Side wall for a switch's arc chute, two per chute, 300,000 a year. Heights and distances are from the shaft axis.

- The housing leaves 13.4 mm beside the pole's middle plane; this part's inner face stands at 11.25 mm.
- It rests on a ledge 6.5 mm up and a hub of 17 mm radius. A bar above has its underside at 27 mm, its front edge rounded by 6 mm from 18 mm forward, and a 1.5 mm upward step 9 mm rearward. A wall follows at 16 mm.
- The chute pushes in from the front, holds itself, and pulls off by hand at roughly 20 N.
- A 1.5 mm front wall, centred 40.5 mm forward, has 5 mm tenons 8.5 and 26.5 mm up.
- Four splitters, 23, 33, 43 and 53° above forward, have 1.6 × 1 mm tabs at 29 and 37 mm radius, with 0.4 mm heads outside.
- Arcs burn inside. The view below the shaft stays free.

A flat sheet can be wall, frame and latch at once. Phenolic laminate insulates, does not melt under a brief arc, and is springy enough for a catch. Routing leaves clean edges. At 1.5 mm thick, the cheek leaves 0.65 mm in the housing for the tabs' 0.4 mm heads.

The latch is a finger 2.5 mm high under the bar, freed by a 2.4 mm slit. Its barb overlaps the step by 1.1 mm. Over about 23 mm of finger that strains the root by 1.5 × 2.5 × 1.1/23² = 0.8%. The barb's back slopes at 55°, so a pull frees it; the 20 N is an estimate to be tested.

The mortises are 5.8 × 2 mm, long enough for a square 5 mm tenon to clear their round ends. The 2 mm holes pass the tabs' 1.9 mm diagonal. The lower edge stops 1.5 mm above the shaft axis, which keeps the view below free.

The part in CadQuery (millimetres):

```python
"""Chute cheek. Lies flat."""

from math import cos, radians, sin, tan
import cadquery as cq

FIT = 0.3
BODY_D = 38
ROOM_Z = 27
LEDGE_Z = 6.5
BAR_R = 6
HUB_R = 17
CATCH_Y = 9
STUD_Y = 12
BOARD_T = 1.5
CHUTE_Y, CHUTE_LOW, CHUTE_TOP = -43, 1.5, 33.5
CHUTE_PEAK = (-21.5, 34.5)
CHUTE_WALL_Y = -40.5
TENON_Z = (8.5, 26.5)
MORTISE_W = 2
MORTISE_L = 5.8
FINGER_H, BARB, BARB_L, SLIT_W, SLIT_Y = 2.5, 1.4, 6, 2.4, -14
BARB_BACK = 55  # degrees: a pull of about 20 N frees a chute
SPLITTER_ANGLES = (23, 33, 43, 53)
TAB_HOLE = 2
TAB_RADII = (29, 37)


def polar(r, angle):
    return r * cos(radians(angle)), r * sin(radians(angle))


def cheek():
    """Its lower edge lies on the ledge and the hub; a springy finger runs under the top bar and catches behind it."""
    front, ledge, under = -BODY_D / 2 - 2 * FIT, LEDGE_Z + FIT, ROOM_Z - FIT
    finger, back = under - FINGER_H, CATCH_Y + BARB / tan(radians(BARB_BACK))
    barb = [(CATCH_Y + BARB_L, under - BARB / 2), (back + 1, under + BARB), (back, under + BARB), (CATCH_Y, under)]
    outline = [(CHUTE_Y, CHUTE_LOW), (front, CHUTE_LOW), (front, ledge), (0, ledge), (0, finger), (CATCH_Y + BARB_L, finger),
               *barb, (-STUD_Y - BAR_R / 2, under), CHUTE_PEAK, (CHUTE_Y, CHUTE_TOP)]
    return (
        cq.Workplane("XY")
        .polyline(outline).close()
        .extrude(BOARD_T)
        .moveTo(0, 0)
        .circle(HUB_R + FIT)
        .cutThruAll()
        .moveTo(0, finger - SLIT_W / 2)
        .slot2D(-2 * SLIT_Y, SLIT_W)
        .cutThruAll()
        .pushPoints([(CHUTE_WALL_Y, z) for z in TENON_Z])
        .slot2D(MORTISE_L, MORTISE_W, 90)
        .cutThruAll()
        .pushPoints([polar(r, 180 - a) for r in TAB_RADII for a in SPLITTER_ANGLES])
        .circle(TAB_HOLE / 2)
        .cutThruAll()
    )


result = cheek()
```
